Please design the clamp between a prosthetic knee's pyramid and the wearer's socket. All heights are above the knee axis.

The pyramid stands on a dome of 25 mm radius centred at 3.35 mm. Its top, at 37 mm, is 16 mm square; its faces draw in by 15° going down. Four M8 × 14 set screws must meet them squarely at 32.5 mm, tightened to 15 N m. The socket sits at 51.5 mm on four M6 screws, on a 36 mm square.

The clamp must tilt 7° every way about the dome's centre. Two things stand beside it while the knee turns: a drum of 43 mm radius, its face 23.3 mm from the pyramid's axis, and a cheek of 20.5 mm radius, its face 20.7 mm away on the other side. With the knee straight or bent 78°, holes through the drum let a ball-end 4 mm key past the drum's bearing to the set screw on that side.

Loads are 1130 N and 85 N m. Sweat reaches it. Five a year.

Little room is left between drum and cheek, so the wall round the set screws is thin and highly stressed. I mill the piece from 420 stainless and harden it, which gives strength and resists sweat.

The body is 36 mm across. Tilted 7° toward the drum, it reaches 22.8 mm at the drum's rim, inside the 23.3 mm available. The 46 mm square flange starts at 46.5 mm; fully tilted, its edge still stands 0.4 mm above the drum. Its 5 mm thickness holds the M6 threads.

A hollow sphere of 25 mm radius seats on the dome. The pocket above is 24.6 mm square, room for the pyramid to tilt. Below 33 mm it narrows by 20° a side, following the pyramid, which leaves more metal under the screw holes. The holes slope down outward by 15°, square to the faces. Shallow flutes mark the four screw positions outside.

The model, in CadQuery:

```python
"""Socket adapter. Its axis is z, as far from the origin as it stands from the knee axis."""

import math
import cadquery as cq

DOME_RADIUS = 25
DOME_LAND = 12.5
DOME_Y = 25
PYRAMID = 16
PYRAMID_Y = 37
PYRAMID_ANGLE = 15
PYRAMID_SCREW = 8
SET_SCREW_Y = 32.5  # where the set screws meet the pyramid: high enough for a key to pass the cheek and the drum's bearing
ADAPTER, ADAPTER_Y, FLUTE = 36, (21.5, 46.5), (22.3, 5.3)
ADAPTER_POCKET, ADAPTER_BORE = (24.6, 8), (31, 42)  # width and corner radius; diameter and floor
THROAT_Y, THROAT_ANGLE = 33, 20  # from here down the pocket narrows with the pyramid, so that the wall bears set screws at 15 N m
ADAPTER_FLANGE, FLANGE_THICK, FOUR_HOLES = 46, 5, 36


def rounded_box(size, radius):
    return cq.Sketch().rect(*size).vertices().fillet(radius).reset()


def level(z):
    return cq.Workplane("XY", origin=(0, 0, z))


DOME_CENTRE = DOME_Y - math.sqrt(DOME_RADIUS**2 - DOME_LAND**2)
PYRAMID_SLOPE = math.tan(math.radians(PYRAMID_ANGLE))
SOCKET_SEAT = ADAPTER_Y[1] + FLANGE_THICK

adapter = (
    level(ADAPTER_Y[0])
    .circle(ADAPTER / 2)
    .extrude(ADAPTER_Y[1] - ADAPTER_Y[0])
)
flutes = (
    level(ADAPTER_Y[0])
    .polarArray(FLUTE[0], 0, 360, 4)
    .circle(FLUTE[1])
    .extrude(ADAPTER_Y[1] - ADAPTER_Y[0])
)
flange = (
    level(ADAPTER_Y[1])
    .placeSketch(rounded_box((ADAPTER_FLANGE, ADAPTER_FLANGE), 5))
    .extrude(FLANGE_THICK)
)
adapter = adapter.cut(flutes).union(flange)
adapter = adapter.cut(level(DOME_CENTRE).sphere(DOME_RADIUS))

pocket = rounded_box((ADAPTER_POCKET[0], ADAPTER_POCKET[0]), ADAPTER_POCKET[1])
adapter = adapter.cut(level(THROAT_Y).placeSketch(pocket).extrude(SOCKET_SEAT - THROAT_Y))
throat = (
    cq.Workplane(cq.Plane(origin=(0, 0, THROAT_Y), xDir=(1, 0, 0), normal=(0, 0, -1)))
    .placeSketch(pocket)
    .extrude(THROAT_Y - ADAPTER_Y[0], taper=THROAT_ANGLE)
)
adapter = adapter.cut(throat)

bore = level(ADAPTER_BORE[1]).circle(ADAPTER_BORE[0] / 2).extrude(SOCKET_SEAT - ADAPTER_BORE[1])
socket_holes = (
    level(ADAPTER_Y[1])
    .rarray(FOUR_HOLES, FOUR_HOLES, 2, 2)
    .circle(3)
    .extrude(FLANGE_THICK)
)
adapter = adapter.cut(bore).cut(socket_holes)

# from its tip, outward
tilt = math.radians(90 + PYRAMID_ANGLE)
set_screw = (
    cq.Workplane(
        cq.Plane(
            origin=(PYRAMID / 2 - (PYRAMID_Y - SET_SCREW_Y) * PYRAMID_SLOPE, 0, SET_SCREW_Y),
            xDir=(0, 1, 0),
            normal=(math.sin(tilt), 0, math.cos(tilt)),
        )
    )
    .circle(PYRAMID_SCREW / 2)
    .extrude(ADAPTER / 2)
)
for a in range(0, 360, 90):
    adapter = adapter.cut(set_screw.rotate((0, 0, 0), (0, 0, 1), a))

result = adapter
```
